The front wall of our heater's housing needs a coloured, printed face that survives wiping with 70% ethanol. It sits on the wall, under the frames of two panel-mounted units.

Measure from the middle of the wall's bottom edge. The flat area is 79 mm high, 276 mm wide at the bottom and 273.2 mm at the top; beyond it the edges are rounded. A controller sits at x = 89.5, 40.5 mm up: its wall opening is 68.3 mm square and its frame 72 mm square. A rocker switch sits at x = -80, also 40.5 mm up: opening 22 x 28.7 mm, frame 25 x 31 mm, with snap wings that spread to 29.7 mm in height.

There is no load apart from fingers. Order size: 2,000 a year.

Self-adhesive polyester film, 0.25 mm thick, takes print and resists ethanol. A steel-rule die cuts outline and windows in one stroke and costs little at this volume.

The film is 272 x 77 mm with 4 mm corners, centred 39.5 mm up the wall. Its top edge is then at 78 mm, which leaves 1 mm of flat area above it, and near the top its sides have 0.6 mm each to spare. That is the room for errors in cutting and laying. A film of 273 x 78 mm, centred 40 mm up, would end just where the flat area does, with only 0.1 mm at each side: laid 0.5 mm too high, it would climb onto the rounded edge, where it would peel.

Both windows are 1.2 mm larger than the wall's openings. The controller's is 69.5 mm square, and the 72 mm frame covers its edge by 1.25 mm. The rocker's is 23.2 x 29.9 mm, just enough to clear the snap wings, and the frame still hides the cut by 0.55 mm at top and bottom.

The narrowest strip, above the controller, is 2.75 mm wide; it must survive peeling from the backing.

CAD program (OpenSCAD, mm):

```openscad
// Front overlay. The origin is the middle of its back, which lies overlay_z up the wall
// from the middle of the wall's bottom edge; y points up the wall and z out of it.

$fn = 96;
eps = 0.01;

overlay_w = 272;
overlay_h = 77;
overlay_t = 0.25;
overlay_r = 4;
overlay_z = 39.5;

controller_x = 89.5;
panel_z = 40.5;
controller_cut = [68.3, 68.3];  // IEC 61554 cut-out, 68 +0.7
switch_x = -80;
switch_cut = [22, 28.7];  // the rocker's cut-out, 22 x 28.5 with room for the moulding's scatter
front_cuts = [[controller_x, controller_cut], [switch_x, switch_cut]];

module rounded_rectangle(width, height, r) {
    offset(r = r)
        square([width - 2 * r, height - 2 * r], center = true);
}

// They clear the switch's snap wings.
module overlay_windows() {
    for (cut = front_cuts)
        translate([cut[0], panel_z - overlay_z])
            square([cut[1][0] + 1.2, cut[1][1] + 1.2], center = true);
}

difference() {
    linear_extrude(height = overlay_t)
        rounded_rectangle(overlay_w, overlay_h, overlay_r);
    translate([0, 0, -eps])
        linear_extrude(height = overlay_t + 2 * eps)
            overlay_windows();
}
```
